- A toy robot needs a left arm: bent at the elbow, with an open claw for a hand. Elbow and claw don't move.
- Datum: the shoulder axis, and a plane 2.5 mm outside the body's side wall; outward is positive.
- It sits on a 3 mm steel shaft that ends at +3.7. The shaft has two grooves, 2.3 mm in diameter and 0.65 mm wide, starting at −0.9 and +0.4, and flats 2.2 mm apart from +1.5 to its end.
- The arm swings 14° each way and may be turned by hand; the drive slips at 3.5 N mm.
- The winding key turns in the same plane: axis 28.5 mm from the shoulder, 12 mm radius. With the arm raised, the shoulder must stay clear of it.
- Room outward: 12 mm.
- A child may pull with 67 N along the shaft.
- Indoors; 100,000 a year.

The shaft's grooves and flats ask for plastic that flows into them, so I mould the arm in impact polystyrene straight over the shaft. A 5.8 mm hub surrounds it from −2.1, 0.4 mm off the body, up to the outer skin. Under a 67 N pull the plastic in the two grooves shears over 2 × π × 3 × 0.65 = 12 mm², which is 5.5 MPa. The flats carry the slip torque.

The shoulder disc has a radius of 11.8 mm, which leaves 4.7 mm to the key's sweep. The elbow is 28 mm from the shoulder and the claw's centre 24.5 mm further, at a right angle. The highest bosses stand 7.2 mm out.

Solid discs that thick would sink and cool slowly, so discs, claw and links are cored from the inner side, to a skin of 1.4 mm at the links and the edges of the discs, and up to 3.5 mm under the elbow's boss. Three ribs run along each link, and rings decorate the discs. All of it draws along the shaft.

The part in build123d (millimetres):

```python
"""Left arm."""

from functools import cache
from build123d import *

ARM_X = 34.3
UPPER_ARM, FOREARM = 28, 24.5
DISC_HIGH, BOSS_HIGH, LINK_HIGH, LINK_RIB_HIGH = 5.1, 7.2, 3, 4.3
SHOULDER_R = (11.8, 9.4, 6.9, 4.9, 2.7)  # disc, boss, groove, ring, dish
ELBOW_R = (7.7, 5, 2.9)  # disc, boss, dish
CLAW_R, CLAW_MOUTH = (10, 4.3), 2.8
UPPER_LINK, FORE_LINK = (17, 8.6), (11.6, 11.6)  # widths at the two centres
HUB_D, HUB_X = 5.8, 32.2
ARM_WALL = 1.4
POINT = 0.6
SHAFT_D = 2
SHOULDER_D = 3
SHOULDER_STEPS = (4.5, 27, 38)  # the shaft's inner end, where it thickens, its outer end
GROOVE_D, GROOVE_WIDE, GROOVE_X = 2.3, 0.65, (29.8, 33.4, 34.7)  # one for the clip, and two for the arm's plastic to key into
SHOULDER_FLATS = (2.2, 35.8)  # across, and from where
ON_FLOOR = (Align.CENTER, Align.CENTER, Align.MIN)


def turned(profile):
    """A solid of revolution about z, from (radius, z) points."""
    with BuildPart() as solid:
        with BuildSketch(Plane.XZ):
            Polygon(*profile)
        revolve(axis=Axis.Z)
    return solid.part


def link_band(start, end, widths, middle=0, share=1):
    """A band along an arm link: share of its width, about middle (-1 to 1 from edge to edge)."""
    start, end = Vector(start), Vector(end)
    across = (end - start).normalized().cross(Vector(0, 0, 1))
    edge = lambda side: [point + across * wide / 2 * (middle + side * share) for point, wide in zip((start, end), widths)]
    return edge(1) + edge(-1)[::-1]


def claw_form(inset, high):
    """An open ring with rounded tips; with an inset, the hollow behind it."""
    outer, inner = CLAW_R
    with BuildPart() as claw:
        for z, less in ((0, inset), (high, inset + 0.1)):
            with BuildSketch(Plane.XY.offset(z)) as ring:
                with Locations(Rot(0, 0, 180)):
                    Circle(outer - less)
                    Circle(inner + less, mode=Mode.SUBTRACT)
                Rectangle(outer + 1, CLAW_MOUTH + 2 * less, align=(Align.MAX, Align.CENTER), mode=Mode.SUBTRACT)
                corners = ring.vertices().group_by(Axis.X)
                fillet(corners[0], 2.3 - less)
                fillet(ring.vertices().filter_by(lambda v: abs(v.X - corners[1][0].X) < 1e-3), 1.7 - less)
        loft()
    return claw.part


@cache
def make_left_arm():
    elbow, wrist = (0, -UPPER_ARM), (-FOREARM, -UPPER_ARM)
    links = (((0, 0), elbow, UPPER_LINK), (elbow, wrist, FORE_LINK))
    rim, tier, groove, ring, dish = SHOULDER_R
    floor, hub_end = BOSS_HIGH - 1.2, HUB_X - ARM_X
    with BuildPart() as arm:
        for link in links:
            with BuildSketch():
                Polygon(*link_band(*link))
            extrude(amount=LINK_HIGH, taper=2, dir=(0, 0, 1))
            for middle in (-0.64, 0, 0.64):
                with BuildSketch(Plane.XY.offset(LINK_HIGH)):
                    Polygon(*link_band(*link, middle, 0.19))
                extrude(amount=LINK_RIB_HIGH - LINK_HIGH, taper=10, dir=(0, 0, 1))
        with Locations(wrist):
            Cylinder(CLAW_R[0] - 2, 2 * BOSS_HIGH, mode=Mode.SUBTRACT)
        add(turned([(0, 0), (rim, 0), (rim - 0.1, DISC_HIGH), (tier, DISC_HIGH), (tier - 0.1, BOSS_HIGH), (groove + 0.1, BOSS_HIGH), (groove - 0.1, floor), (ring + 0.1, floor), (ring - 0.1, BOSS_HIGH), (dish + 0.1, BOSS_HIGH), (dish - 0.2, floor), (0, floor - 0.3)]))
        with Locations(elbow):
            rim, tier, dish = ELBOW_R
            add(turned([(0, 0), (rim, 0), (rim - 0.1, DISC_HIGH), (tier + 0.1, DISC_HIGH), (tier - 0.1, BOSS_HIGH), (dish + 0.1, BOSS_HIGH), (dish - 0.2, floor - 0.4), (0, floor - 0.6)]))
        add(claw_form(0, DISC_HIGH).moved(Pos(*wrist)))
        disc_tops = arm.faces().filter_by(Plane.XY).filter_by_position(Axis.Z, DISC_HIGH - 0.01, DISC_HIGH + 0.01)
        boss_tops = arm.faces().filter_by(Plane.XY).group_by(Axis.Z)[-1]
        fillet([edge for face in disc_tops for edge in face.outer_wire().edges()] + list(boss_tops.edges()), 0.4)
        skin = DISC_HIGH - ARM_WALL  # discs, claw and links are cored from the inner side
        add(turned([(0, 0), (SHOULDER_R[0] - ARM_WALL, 0), (SHOULDER_R[0] - ARM_WALL - 0.1, skin), (SHOULDER_R[1] - ARM_WALL, skin), (SHOULDER_R[1] - ARM_WALL - 0.1, floor - ARM_WALL), (0, floor - ARM_WALL)]), mode=Mode.SUBTRACT)
        with Locations(elbow):
            Cone(ELBOW_R[0] - ARM_WALL, ELBOW_R[0] - ARM_WALL - 0.1, skin, align=ON_FLOOR, mode=Mode.SUBTRACT)
        add(claw_form(ARM_WALL - 0.2, skin).moved(Pos(*wrist)), mode=Mode.SUBTRACT)
        with BuildSketch():
            for link in links:
                Polygon(*link_band(*link, 0, 0.7))
            for centre, r in (((0, 0), SHOULDER_R[0]), (elbow, ELBOW_R[0]), (wrist, CLAW_R[0])):
                with Locations(centre):
                    Circle(r, mode=Mode.SUBTRACT)
        extrude(amount=LINK_HIGH - ARM_WALL, dir=(0, 0, 1), mode=Mode.SUBTRACT)
        add(turned([(0, hub_end), (HUB_D / 2 - 0.6, hub_end), (HUB_D / 2 - 0.1, hub_end + 0.5), (HUB_D / 2, floor - ARM_WALL), (0, floor - ARM_WALL)]))
        with Locations((0, 0, -ARM_X)):  # it is moulded over the end of its shaft
            add(make_shoulder_shaft(), mode=Mode.SUBTRACT)
    return arm.part


def shoulder_shaft_profile():
    inner, step, outer = SHOULDER_STEPS
    return [(0, inner), ((SHAFT_D - POINT) / 2, inner), (SHAFT_D / 2, inner + POINT), (SHAFT_D / 2, step - 1), (SHOULDER_D / 2, step), (SHOULDER_D / 2, outer), (0, outer)]


def make_shoulder_shaft():
    """One for each arm. It runs in the shell and in a motor plate, and guides the top of a leg."""
    with BuildPart() as shaft:
        add(turned(shoulder_shaft_profile()))
        for x in GROOVE_X:
            add(turned([(GROOVE_D / 2, x), (SHOULDER_D, x), (SHOULDER_D, x + GROOVE_WIDE), (GROOVE_D / 2, x + GROOVE_WIDE)]), mode=Mode.SUBTRACT)
        over, start = SHOULDER_FLATS
        with Locations((0, 0, start)), PolarLocations(over / 2, 2):
            Box(SHOULDER_D, SHOULDER_D, SHOULDER_STEPS[2] - start, align=(Align.MIN, Align.CENTER, Align.MIN), mode=Mode.SUBTRACT)
    return shaft.part


result = make_left_arm()
```
